The upright face plate of a forklift's fork carriage has an access opening, with lift chains and a cable moving behind it. It needs a removable cover on the rear side.

Measured from the opening's centre:
- Opening: round-ended, 190 mm wide and 170 mm high.
- Two M6 threads in the 20 mm face plate, at x = ±108 on the centre line.
- The carriage's side plates stand at x = ±140.
- Moving pivot cheeks come up to about 102 mm below the centre, near both sides.
- No load but a knock from a hand or a tool. It must not rattle.
- 200 a year.

Nothing loads this cover, so it needs only to overlap the opening and stay flat between two screws 216 mm apart. Mild steel plate 6 mm thick does that without ribs or folds. It is laser cut, deburred to 0.3 mm and powder coated, with no further work.

It measures 240 × 190 mm with R40 corners. This laps the opening by 25 mm at the sides, where the screws sit, and by 10 mm above and below. The lower edge ends 95 mm under the centre, clear of the moving cheeks, and each side stays 20 mm from the carriage's side plates. The screw holes are 6.6 mm. Two more of the same size lie 17 mm either side of the middle, 17 mm below it.

CAD program (CadQuery, mm):

```python
"""Oval cover. The opening's centre lies at x = 0, z = 908, and the plate's middle plane at y = 0."""

import cadquery as cq

CLEAR = {3: 3.4, 4: 4.5, 5: 5.5, 6: 6.6, 8: 9, 10: 11, 12: 13.5, 16: 17.5}


def grid(xs, ys):
    return [(x, y) for x in xs for y in ys]


PANEL_T = 6
OVAL = (190, 170, 908)
OVAL_SCREWS = grid((-108, 108), [908])
OVAL_HOLES = grid((-17, 17), [891])


def make_oval_cover():
    plate = (
        cq.Workplane("XZ")
        .center(0, OVAL[2])
        .rect(OVAL[0] + 50, OVAL[1] + 20)
        .extrude(PANEL_T / 2, both=True)
        .edges("|Y")
        .fillet(40)
    )
    holes = (
        cq.Workplane("XZ")
        .pushPoints([*OVAL_SCREWS, *OVAL_HOLES])
        .circle(CLEAR[6] / 2)
        .extrude(PANEL_T, both=True)
    )
    return plate.cut(holes)


result = make_oval_cover()
```
